- Datum: handle pivot, x toward the hand, y away from the other handle.
- This is one of two levers that drive the blades of hand snips. The other lies opposite, mirrored about a line 4° below x when latched.
- Pivot: 5.9 mm bolt. The other handle's eyes lie outside this one's, 11.6 mm apart inside. A spring's sleeve, 6.4 mm long, sits between this handle's eyes.
- Blade tail: 8.6 mm wide hub on a 5.9 mm bolt at (33.5, 10).
- Motion: the handles open 30° from latched and close 3° further. They need a stop at each end.
- Spring leg: pushes outward on the inside at x = 158.
- A plastic grip, 19 mm wide, is pushed on from behind and must not work loose.
- Load: 400 N squeeze at x = 130; up to 1.8 kN at the blade tail.
- 20,000 a year; as light as the load allows.

The handle must be light, and must straddle the tail and guide a spring leg, so it is a channel folded from 2 mm C45 strip in a progressive die, then hardened and plated. At 13 mm outside it leaves 9 mm inside, 0.4 mm more than the hub. The inside bend radius is 3 mm, 1.5 times the strip.

Around the pivot both walls are embossed inward by 0.9 mm. The eyes are then 11.2 mm across, which nests in the other handle with 0.4 mm of play and still leaves 7.2 mm for the sleeve.

Stops cost nothing extra, since they are cut into the outline: a nose ahead of the pivot for the open end, and small lugs about 38 mm behind it for the squeeze.

The channel is 14 mm deep just ahead of the grip. There, 400 N × 74 mm gives about 190 MPa. Eight barbs, 0.25 mm high, on each wall's edge bite into the grip.

CAD program (FreeCAD, mm):

```python
"""Upper handle."""

import FreeCAD as App
import Part
from FreeCAD import Vector
from math import cos, radians, sin, tan


def polar(r, angle):
    return r * cos(radians(angle)), r * sin(radians(angle))


SPLAY = 4  # each handle's web against the tool's axis
PIN = (33.5, 10)  # tail bolt, in the handle's frame: origin at the handle pivot, x along the web
PIN_HOLE = 6
SWING, SQUEEZE = 30, 3  # handles: open and squeezed, from the latched position
SHEET_T, CHANNEL_W, BEND_R = 2, 13, 3
WEB_Y, WEB_X, HANDLE_END = 21.5, 26, 167
WALL_Y = WEB_Y - BEND_R - SHEET_T
EYE_R = 7.4
EMBOSS_R, EMBOSS_FILLET = 8, 1
SUNK = -0.9
CURL, CURL_L = 35, 8  # ahead of the web, each wall's edge runs this many degrees into the fold, over this length
NOSE_ANGLE = 179.5 - SPLAY - SWING / 2  # the noses meet when the handles are open; half a degree is left for the trimmed edge
LUG_ANGLE = 0.15 - SPLAY + SQUEEZE / 2  # the lugs meet flat in a full squeeze; a little is left for the trimmed edge
INNER_EDGE = [(56, 7.5, 20), (HANDLE_END, 10.5, 0)]
EDGE_SLOPE = (INNER_EDGE[1][1] - INNER_EDGE[0][1]) / (HANDLE_END - INNER_EDGE[0][0])
BARB_X, BARB_PITCH, BARBS, BARB_L, BARB_H = 76, 11, 8, 4, 0.25  # on the tapered edges, so that each bites fresh plastic in the grip's floor
SAW = [(x + run, INNER_EDGE[0][1] + EDGE_SLOPE * (x + run - INNER_EDGE[0][0]) - high, 0)
       for x in range(BARB_X, BARB_X + BARBS * BARB_PITCH, BARB_PITCH) for run, high in ((0, 0), (0, BARB_H), (BARB_L, 0))]
WALL = [(*polar(EYE_R, 10), 0), (33, 1.3, 6), (*polar(37.4, LUG_ANGLE), 1), (*polar(39.6, LUG_ANGLE), 0.8), (43, 5.8, 12), INNER_EDGE[0], *SAW, INNER_EDGE[1]]
UPPER_NOSE = [(3.5, WALL_Y, 0), (-2, 14.5, 20), (-11.5, 11.5, 8), (*polar(14.5, NOSE_ANGLE), 1)]


def rounded(corners):
    """A face on the XY plane, from (x, y, radius) corners; the first one is sharp."""
    points = [Vector(x, y, 0) for x, y, _ in corners]
    edges = []
    last = points[0]
    for i in range(1, len(corners)):
        corner, r = points[i], corners[i][2]
        if r == 0:
            edges.append(Part.LineSegment(last, corner).toShape())
            last = corner
            continue
        back = (points[i - 1] - corner).normalize()
        ahead = (points[(i + 1) % len(points)] - corner).normalize()
        half = back.getAngle(ahead) / 2
        reach = r / tan(half)
        start, end = corner + back * reach, corner + ahead * reach
        middle = corner + (back + ahead).normalize() * (r / sin(half) - r)
        edges.append(Part.LineSegment(last, start).toShape())
        edges.append(Part.Arc(start, middle, end).toShape())
        last = end
    edges.append(Part.LineSegment(last, points[0]).toShape())
    return Part.Face(Part.Wire(edges))


def cylinder(r, x=0, y=0):
    """A cylinder along z, right through the channel."""
    return Part.makeCylinder(r, 2 * CHANNEL_W, Vector(x, y, -CHANNEL_W))


def beyond(fold, edge):
    """The room on the -x side of an edge that runs slanting into a fold. fold: (y, z) of its axis; edge: (degrees from y, x)."""
    sections = []
    for angle, x in edge:
        (y1, z1), (y2, z2) = polar(1, angle), polar(7, angle)
        near, far = (fold[0] + y1, fold[1] + z1), (fold[0] + y2, fold[1] + z2)
        sections.append(Part.makePolygon(
            [Vector(x - 20, *near), Vector(x, *near), Vector(x, *far), Vector(x - 20, *far), Vector(x - 20, *near)]))
    return Part.makeLoft(sections, True)


def channel(wall, step):
    """The inside (wall 0) or outside (wall SHEET_T) of a handle's channel, running on past its edges, with the eyes embossed by step."""
    half = CHANNEL_W / 2 - SHEET_T + wall
    form = Part.makeBox(HANDLE_END + 25, WEB_Y - SHEET_T + wall + 12, 2 * half, Vector(-20, -12, -half))
    folds = [e for e in form.Edges if e.BoundBox.YMin > 0 and e.BoundBox.XLength > 1]
    form = form.makeFillet(BEND_R + wall, folds)
    side = [(0, half + step, 0), (EMBOSS_R, half + step, EMBOSS_FILLET), (EMBOSS_R + abs(step), half, EMBOSS_FILLET), (EMBOSS_R + 3, half, 0)]
    profile = rounded(side + [(x, -z, r) for x, z, r in reversed(side)])
    profile.rotate(Vector(0, 0, 0), Vector(1, 0, 0), 90)
    eyes = profile.revolve(Vector(0, 0, 0), Vector(0, 0, 1), 360)
    return form.cut(cylinder(EMBOSS_R + 3)).fuse(eyes).removeSplitter()


nose = UPPER_NOSE
step = SUNK

nose_x = nose[0][0]
face = rounded(WALL + [(HANDLE_END, WEB_Y + 1, 0), (nose_x, WEB_Y + 1, 0)] + nose + [(0, 0, 0)])
face.translate(Vector(0, 0, -CHANNEL_W))
outline = face.extrude(Vector(0, 0, 2 * CHANNEL_W)).fuse(cylinder(EYE_R)).removeSplitter()
part = channel(SHEET_T, step).cut(channel(0, step)).common(outline)

fold = y0, z0 = WALL_Y, CHANNEL_W / 2 - SHEET_T - BEND_R
curl = beyond(fold, [(90 - CURL * t, nose_x + CURL_L * t) for t in (0, 0.5, 1)])
part = part.cut(curl).cut(curl.mirror(Vector(0, 0, 0), Vector(0, 0, 1)))

# way in for the tail
y, z = polar(10, 90 - CURL)
way_in = Part.makePolygon([
    Vector(0, y0, -z0), Vector(0, y0 + y, -z0 - z), Vector(0, y0 + y, z0 + z), Vector(0, y0, z0), Vector(0, y0, -z0)])
part = part.cut(Part.Face(way_in).extrude(Vector(WEB_X, 0, 0)))

for x, y in ((0, 0), PIN):
    part = part.cut(cylinder(PIN_HOLE / 2, x, y))

result = part.removeSplitter()
Part.show(result)
```
